- Grips a cross-line laser, so that an operator can line a machine up with marks.
- The laser is a plain cylinder, 19 mm in diameter and 108 mm long, and weighs 70 g. It must turn and slide for setting, then stay put. It comes out for a new cell.
- Datum: the laser's axis at mid-height of the holder.
- The holder mounts on a flat metal face parallel to the axis and 13 mm behind it. The face has four M3 threads, 32 mm apart across the axis and 16 mm apart along it. The screws are M3 x 30 and come from the front. The thinner of the two faces used is 6 mm thick.
- One side of the holder is free for a hand tool.
- Workshop dust, and knocks while the machine is craned.
- Two in each machine: 40 a year.

With only 70 g to hold, the job is mostly about setting. A bored block with one side screw lets the laser turn and slide, and locks it with a single key.

The block is 6061-T6, milled to 44 x 26 x 28 mm, with a 19.1 mm bore. The 26 mm depth puts the axis 13 mm from the mounting face and leaves about 3.5 mm of wall front and back. The M3 x 30 screws then enter the face by 4 mm and don't come through the 6 mm plate.

At 44 mm wide, the block has 4.7 mm between each screw hole and the bore. It also leaves 12 mm of thread for an M5 set screw in the free side. That screw passes midway between the two rows of mounting screws.

The model, in build123d:

```python
"""Pointer holder."""

from build123d import *

UP = (0, 0, 1)
RIGHT = (1, 0, 0)
LEFT = (-1, 0, 0)
BACK = (0, 1, 0)
FRONT = (0, -1, 0)
CLEAR = {3: 3.4, 4: 4.5, 5: 5.5, 6: 6.6, 8: 9}
LEAD_IN = 0.5
HOLDER = (44, 26, 28)
HOLDER_SCREWS = (32, 16)
POINTER_D = 19
CUT = Mode.SUBTRACT
BELOW = (Align.CENTER, Align.CENTER, Align.MAX)


def on(point, z=UP, x=None):
    """A place at the point, its z axis along z."""
    return Location(Plane(origin=point, z_dir=z, x_dir=x or (BACK if z in (LEFT, RIGHT) else RIGHT)))


def square(a, b=None, at=(0, 0)):
    return [(at[0] + i * a / 2, at[1] + j * (b or a) / 2) for i in (-1, 1) for j in (-1, 1)]


def upright(points, y, way=FRONT):
    """Places, given as x and z, on a face square to y."""
    return [on((x, y, z), way) for x, z in points]


def drilled(places, d, depth):
    with Locations(*places):
        Cylinder(d / 2, depth, align=BELOW, mode=CUT)


def seat(place, d, depth, lead=LEAD_IN):
    """A bore that fits, with a lead-in."""
    drilled([place], d, depth)
    with Locations(place):
        Cone(d / 2, d / 2 + lead, lead, align=BELOW, mode=CUT)


with BuildPart() as holder:
    Box(*HOLDER)
    seat(on((0, 0, HOLDER[2] / 2)), POINTER_D + 0.1, HOLDER[2])
    drilled(upright(square(*HOLDER_SCREWS), -HOLDER[1] / 2), CLEAR[3], HOLDER[1])
    drilled([on((HOLDER[0] / 2, 0, 0), RIGHT)], 5, HOLDER[0] / 2)

result = holder.part
```
